A compression spring, 40 mm outside and made of 5 mm wire, stands round a fixed vertical pole with an M20 x 1.5 thread and presses a truck's drive wheel onto the floor. This part holds the spring's upper end, keeps it centred and sets its force: 590 N at rest, 830 N at full wheel travel, at a rate of 12 N/mm. A separate ring on the same thread locks it from above, which leaves 12 mm of height over the spring and a radius of 25 mm round the pole, but only 21 mm on the one side where the slide under the spring rises past it when a hard knock squeezes the slide's end buffers beyond full wheel travel; it is reached only from the side; dust and vibration are normal, and 120 are needed a year.

The force has to be adjustable on a threaded pole, so the seat is itself a nut. One turn moves it 1.5 mm and changes the spring by 18 N, which is fine enough to match two springs.

It is turned from C45 and tapped M20 x 1.5. The body is 40 mm in diameter, like the spring, and 8 mm high, so it stays inside the 12 mm available and clears the rising slide by 1 mm. A collar 29 mm in diameter reaches 4 mm down into the spring's 30 mm bore and centres it. The collar also lengthens the thread to 12 mm, ample for 830 N.

The nut is reached only from the side. Eight radial holes, 4 mm in diameter and 5 mm deep, take a pin spanner there. At 45 degree steps, one of them always faces the fitter. The steel is blackened, which adds next to nothing to the thread's size.

The model, in CadQuery:

```python
"""Spring seat. A nut on the pole that sets the wheel's load."""

import cadquery as cq

DRILL_POINT = 0.3  # 118 degrees, in diameters
LEAD_IN = 0.5
POLE_D = 20
SPRING_PILOT = 29
SPRING_D = 40
SEAT_H, SEAT_PILOT_H, SEAT_HOLE, SEAT_HOLE_COUNT = 8, 4, (4, 5), 8  # holes for a DIN 1810 B pin spanner


def blind(d, depth):
    return turned([(0, 0), (d / 2, 0), (d / 2, -depth), (0, -depth - DRILL_POINT * d)])


def turned(points):
    """A turned piece from its outline (radius, z)."""
    return cq.Workplane("XZ").polyline(points).close().revolve(360, (0, 0), (0, 1))


r, pilot = SPRING_D / 2, SPRING_PILOT / 2
seat = turned([(POLE_D / 2, -SEAT_PILOT_H), (pilot - LEAD_IN, -SEAT_PILOT_H), (pilot, LEAD_IN - SEAT_PILOT_H), (pilot, 0), (r, 0), (r, SEAT_H), (POLE_D / 2, SEAT_H)])

hole = blind(*SEAT_HOLE).rotate((0, 0, 0), (0, 1, 0), 90).translate((r, 0, SEAT_H / 2))
for k in range(SEAT_HOLE_COUNT):
    seat = seat.cut(hole.rotate((0, 0, 0), (0, 0, 1), k * 360 / SEAT_HOLE_COUNT))

result = seat
```
